The 125 A main breaker of a panelboard has four live screw heads in its back, and stands on an earthed steel bracket. We need insulation between the two.

Measured from the middle of the breaker's back, the heads lie at x = ±35, y = ±39.5, in counterbores 9 mm wide, and end only 0.4 mm below the surface. The case is 105 x 172 mm at its widest. The bracket's top is 110 mm wide, so it reaches out past the case on both sides. Two M4 screws at x = 0, y = ±75 clamp the breaker down to it.

The supply is 230 V, and the test 1,500 V for one minute. Along any surface, live metal must stay 12.7 mm from the bracket. The two heads at the load end belong to two terminals, one for each pole, that may reach 105 °C. The main's handle can be pushed with 100 N, 80 mm above the back, which rocks the case on its seat. Service is indoors, for decades; yearly need 2,000.

With 0.4 mm of air over the heads, a solid sheet has to do the insulating. I choose GPO-3, a glass-polyester laminate. It neither tracks nor takes up water, and it stays stiff at 105 °C. It is 2 mm thick and cut flat.

The outline decides the path over the surface. The bracket is wider than the case, so a leak could creep sideways between case and sheet and round the edge. From a counterbore's rim at x = 39.5 to the sheet's edge at 52.5 is 13 mm, and the edge adds 2 mm. That passes the 12.7 mm asked. A sheet 10 mm narrower would leave 8 + 2 = 10 mm and fail. So it takes the case's full 105 x 172 mm, with corners of 3 mm radius.

Two 5.5 mm holes pass the M4 screws, more than 40 mm from the nearest counterbore. The screws clamp the sheet between case and bracket, so it needs no fixing of its own, and the handle's push only presses on it.

CAD program (build123d, mm):

```python
"""Main barrier. It covers the live screw heads in the main's back, and neither tracks nor takes up water.

Its underside lies on the bracket at z = 0, and the breaker's back on z = 2; x and y are as in the brief.
"""

from build123d import *

CLEAR = {3: 3.4, 4: 4.5, 5: 5.5, 6: 6.6, 8: 9}  # clearance holes, ISO 273
MAIN_BARRIER_T = 2
MAIN_W = 105
MAIN_L = 172
TERMINAL_Y = 75


def rect(x0, x1, y0, y1, r=0):
    with BuildSketch() as sketch:
        with Locations(((x0 + x1) / 2, (y0 + y1) / 2)):
            Rectangle(abs(x1 - x0), abs(y1 - y0))
        if r:
            fillet(sketch.vertices(), r)
    return sketch.sketch


def patch(wide, long, at=(0, 0), r=0):
    return rect(at[0] - wide / 2, at[0] + wide / 2, at[1] - long / 2, at[1] + long / 2, r)


with BuildPart() as barrier:
    extrude(patch(MAIN_W, MAIN_L, r=3), amount=MAIN_BARRIER_T)
    with GridLocations(0, 2 * TERMINAL_Y, 1, 2):
        Hole(CLEAR[5] / 2)

result = barrier.part
```
